In the front flange of a servo motor a ball bearing's outer ring, 35 mm in diameter, stands 0.2 mm proud of the face round its seat, or down to 0.08 mm when the ring is narrow. A retainer must press that ring onto its shoulder with 150 N or more in every case, held by four M2.5 screws at 21 mm radius, at 45, 135, 225 and 315 degrees, inside a bore of 49.6 mm. It is passed over a finished rotor of 29 mm diameter before it is screwed down, and 8,000 are needed a year.

A stiff plate would stand on the proud ring alone and bend its screws, so the retainer has to be a spring. I blank it flat from 0.76 mm hard spring steel strip and let the proud ring do the bending; no forming step is needed.

The opening is a 35.6 mm circle cut by four flats, 33 mm apart. At the screws the circle clears the ring, so the plate seats flat there. Between the screws the flats leave four tongues that lap 1 mm over the ring. Sprung back by 0.2 mm they should press with about 560 N at 790 MPa. At 0.08 mm that falls in proportion, to 560 × 0.08 / 0.2 = 224 N. Both forces are to be tested.

The 33 mm between flats also lets the 29 mm rotor through. The outside is 48.6 mm, which leaves 1.85 mm of strip beyond the 2.9 mm screw holes.

CAD program (CadQuery, mm):

```python
"""Bearing plate. The screws seat it flat on the flange. Its tongues are drawn flat; the outer ring, 0.2 proud, springs them back by that much, and they press it with 560 N
at 790 MPa, and the narrowest ring with 220 N."""

from math import cos, radians, sin
import cadquery as cq

PLATE_D = 48.6
PLATE_BORE = 35.6
PLATE_FLATS = 33
PLATE_T = 0.76
PLATE_SCREW_R = 21
PLATE_ANGLES = (45, 135, 225, 315)
CLEAR = {2.5: 2.9, 3: 3.4, 4: 4.5}


def polar(r, angle):
    return r * cos(radians(angle)), r * sin(radians(angle))


def plate_opening():
    """It clears the bearing at the screws, and leaves a tongue between each two."""
    return (
        cq.Workplane("XY")
        .circle(PLATE_BORE / 2)
        .extrude(PLATE_T)
        .intersect(cq.Workplane("XY").rect(PLATE_FLATS, PLATE_FLATS).extrude(PLATE_T))
    )


plate = (
    cq.Workplane("XY")
    .circle(PLATE_D / 2)
    .pushPoints([polar(PLATE_SCREW_R, angle) for angle in PLATE_ANGLES])
    .circle(CLEAR[2.5] / 2)
    .extrude(PLATE_T)
    .cut(plate_opening())
)

result = plate
```
